- Central part of a floor-scrubbing robot's frame: holds both drive axles and the battery. 1,000 a year.
- Datum: on the ground under the axle line; x forward, z up, mm.
- Axles: upper flats at z 108.5; two M8 screws each at x ±21, y ±152. Each wheel puts 630 N at y ±224.
- Side plates close it at y ±175.
- Battery 184 × 230 × 190, underside z 140.7, enters from the rear. Strap: M6, y ±140, z 220.
- Battery plug at the front: nose 56 × 24, z 282; M4, y ±42.
- Rear shell seats at x -165: M5, y ±140, z 185 and 250.
- Brush-link brackets stand on the front face, x 50.
- Below: 16 mm swing post at (0, 0); 12 mm stop pins at (-51.8, ±70.3) and (-131.2, ±62.3); anti-tip castors, M6, x -139 and -63, y ±125 and ±167, 320 N each.
- Spilt water must drain.

The axles, battery, shell and brush brackets all need flat faces square to each other. One U bent from 4.76 mm S235 gives a floor and two walls with two bends. It is laser cut with its holes, tapped, then powder coated with the welded frame.

The floor's underside lies at 108.5 mm, so the axle flats bear straight on it. A wheel's 630 N acts 72 mm outside the axle's screws and bends the floor with 45 N m. Shared over about 205 mm of floor that is 58 MPa; on half of it, 117 MPa.

The rear wall is open from 140.7 mm upward and 232 mm wide, so the 230 mm battery slides out. The wall left on each side takes the strap and shell screws and ends at 262 mm, 12 mm above the highest. The front wall rises to 310 mm to surround the plug, whose opening leaves 1 mm all round. The post and pins sit in holes in the floor, where they can be welded. Two 14 mm holes drain it.

The part in FreeCAD (millimetres):

```python
"""Tub."""

import FreeCAD as App
import Part
from FreeCAD import Vector

SIDES = (-1, 1)
THICK = 6.35
PLATE = 4.76
SHEET = 3.04
BEND_R = 5
CLEAR = {3: 3.4, 3.5: 4, 4: 4.5, 5: 5.5, 6: 6.6, 8: 9}  # clearance holes by screw
TAIL_SCREWS = [(side * 140, z) for side in SIDES for z in (185, 250)]
TANK_BOTTOM = 340
WHEEL_D = 200
AXLE_FLATS = 17
AXLE_Z = WHEEL_D / 2
CLAMP_Y = 152
CLAMP_SCREW_X = 21
FLOOR_Z = AXLE_Z + AXLE_FLATS / 2
TUB_REAR, TUB_FRONT, TUB_HALF, TUB_TOPS = -165, 50, 175, (262, 310)
TOP_Z = TANK_BOTTOM - THICK
HEEL_X = -145
HEEL_Y = 146
HEEL_REACH = 44
HEEL_HOLES = (76, 42)
TUB_DRAIN, TUB_DRAIN_D = (-110, 98), 14
BATTERY_SIZE = (184, 230, 190)
TRAY_HALF = 116
TRAY_Z = TOP_Z - BATTERY_SIZE[2] - 3
DOCK_Z = 282
DOCK_SIZE = (70, 36, 30)
DOCK_NOSE = (56, 24, 10)
STRAP_SCREW_Y = 140
STRAP_Z = 220
SWING = 30
POST_D = 16
YOKE_HALF = 25
ARM_HALF = YOKE_HALF + 0.5 + SHEET
BUFFER_REACH, BUFFER_D, BUFFER_PIN = 80, 20, 12
TRAVEL_SWING = 10
TRAVEL_REACH = 140
EAR = (7, 2.5)  # reach to the screw and thickness of the ears on bought boxes
FAR = 1200
X, Z = Vector(1, 0, 0), Vector(0, 0, 1)


def block(x0, x1, y0, y1, z0, z1):
    return Part.makeBox(x1 - x0, y1 - y0, z1 - z0, Vector(x0, y0, z0))


def round_bends(shape, spots, radius):
    """Round the edges along y that pass through the (x, z) spots."""
    middles = [Vector(x, 0, z) for x, z in spots]
    edges = [e for e in shape.Edges if any(e.CenterOfMass.distanceToPoint(m) < 0.01 for m in middles)]
    return shape.makeFillet(radius, edges)


def drills(points, way, diameter):
    """Cutters through the plate: from each point on its outside, the given way."""
    return [Part.makeCylinder(diameter / 2, PLATE + 2, point - way, way) for point in points]


def pairs(x, y):
    """A spot and its twin on the other side."""
    return [(x, side * y) for side in SIDES]


def grid(long, wide, x=0, y=0):
    return [(x + way * long / 2, y + side * wide / 2) for way in SIDES for side in SIDES]


def clamp_screw_spots():
    return grid(2 * CLAMP_SCREW_X, 2 * CLAMP_Y)


def buffer_spots():
    """The buffers touch the yoke's roof at both ends of the swing."""
    spot = App.Rotation(Z, -SWING).multVec(Vector(-BUFFER_REACH, YOKE_HALF + BUFFER_D / 2, 0))
    return pairs(spot.x, spot.y)


def travel_buffer_spots():
    """These touch the sides of the raised arm."""
    spot = App.Rotation(Z, -TRAVEL_SWING).multVec(Vector(-TRAVEL_REACH, ARM_HALF + BUFFER_D / 2, 0))
    return pairs(spot.x, spot.y)


def heel_screw_spots():
    return [spot for side in SIDES for spot in grid(*HEEL_HOLES, HEEL_X + HEEL_REACH, side * HEEL_Y)]


def dock_opening():
    """The hole for the battery's plug, on the front of the tub."""
    long, wide = DOCK_NOSE[0] + 2, DOCK_NOSE[1] + 2
    opening = block(TUB_FRONT - PLATE - 1, TUB_FRONT + 1, -long / 2, long / 2, DOCK_Z - wide / 2, DOCK_Z + wide / 2)
    return opening.makeFillet(5, [e for e in opening.Edges if e.BoundBox.XLength > 1])


def ear_spots(size):
    """The screws of a bought box, in its own plane."""
    return [(side * (size[0] / 2 + EAR[0]), 0) for side in SIDES]


path = [(TUB_REAR, TUB_TOPS[0]), (TUB_REAR, FLOOR_Z), (TUB_FRONT, FLOOR_Z), (TUB_FRONT, TUB_TOPS[1])]
inside = [
    (TUB_REAR + PLATE, TUB_TOPS[0]),
    (TUB_REAR + PLATE, FLOOR_Z + PLATE),
    (TUB_FRONT - PLATE, FLOOR_Z + PLATE),
    (TUB_FRONT - PLATE, TUB_TOPS[1]),
]
outline = [Vector(x, -TUB_HALF, z) for x, z in path + inside[::-1]]
tub = Part.Face(Part.makePolygon(outline + outline[:1])).extrude(Vector(0, 2 * TUB_HALF, 0))
tub = round_bends(tub, path[1:3], BEND_R + PLATE)
tub = round_bends(tub, inside[1:3], BEND_R)

cutters = []
for spots, diameter in (
    (clamp_screw_spots(), CLEAR[8]),
    (buffer_spots() + travel_buffer_spots(), BUFFER_PIN + 0.2),
    ([(0, 0)], POST_D + 0.2),
    (pairs(*TUB_DRAIN), TUB_DRAIN_D),
    (heel_screw_spots(), 6),
):
    cutters += drills([Vector(x, y, FLOOR_Z) for x, y in spots], Z, diameter)
cutters += drills([Vector(TUB_REAR, y, z) for y, z in TAIL_SCREWS], X, 5)
cutters.append(block(TUB_REAR - 1, TUB_REAR + PLATE + 1, -TRAY_HALF, TRAY_HALF, TRAY_Z, FAR))  # the battery's way out
cutters += drills([Vector(TUB_REAR, side * STRAP_SCREW_Y, STRAP_Z) for side in SIDES], X, 6)
cutters.append(dock_opening())
cutters += drills([Vector(TUB_FRONT, y, DOCK_Z + z) for y, z in ear_spots(DOCK_SIZE)], -X, 4)

result = tub.cut(cutters)
Part.show(result)
```
